- Softens the inward end of travel in an electric cylinder. It sits in the front tip of the ball screw and meets a steel plug that moves with the rod.
- Screw tip, the datum: 32 mm across, with a blind socket of 12 mm bore for 4.7 mm, widening to 13.5 mm down to 8.7 mm.
- Plug: flat face, 40 mm across. With the rod fully in it stands 8.6 mm ahead of the tip, and contact is due within the next 0.1 mm.
- Duty: homing and jogging up to 50 mm/s with 660 kg on the rod. The screw is still turning at contact, at up to 5 turns a second. Faster moves are stopped by the drive.
- Surrounded by grease, warm from the motor.
- 300 a year, replaceable without tools for the fixing.

I turn this button from polyurethane rod, which is tough, stands grease, and bears rubbing on the plug while the screw still turns. At 300 a year a mould isn't worth its price.

The head keeps the rod's own diameter of 25.4 mm, so only its end faces and the stem are cut. It is 8.5 mm long, which puts contact 0.1 mm past the fully retracted position. A 1 mm chamfer takes the sharp rim off the striking face.

The stem holds the button by itself. A 12 mm neck, 5 mm long, fills the narrow part of the socket, and a 13.2 mm barb behind it springs out in the wide part. The barb has to squeeze by 0.6 mm a side to pass, which soft polyurethane allows, and its chamfered end starts it in. The stem is 8 mm long and stays 0.7 mm off the socket's floor, so the head seats on the screw's tip.

The model, in CadQuery:

```python
"""Tip bumper. X runs from the striking face back into the screw, whose tip lies at x = 8.5."""

import cadquery as cq

BORE_LEAD_IN = 1
BUTTON_D, BUTTON_L, BUTTON_STEM_D, BUTTON_STEM_L, BUTTON_BARB_D, BUTTON_BARB_L = 25.4, 8.5, 12, 8, 13.2, 3

BUTTON_NECK_L = BUTTON_STEM_L - BUTTON_BARB_L

bumper = (
    cq.Workplane("YZ")
    .circle(BUTTON_D / 2)
    .extrude(BUTTON_L)
    .faces("<X")
    .edges()
    .chamfer(BORE_LEAD_IN)
    .faces(">X")
    .workplane()
    .circle(BUTTON_STEM_D / 2)
    .extrude(BUTTON_NECK_L)
    .faces(">X")
    .workplane()
    .circle(BUTTON_BARB_D / 2)
    .extrude(BUTTON_BARB_L)
    .faces(">X")
    .edges()
    .chamfer(BORE_LEAD_IN)
)

result = bumper
```
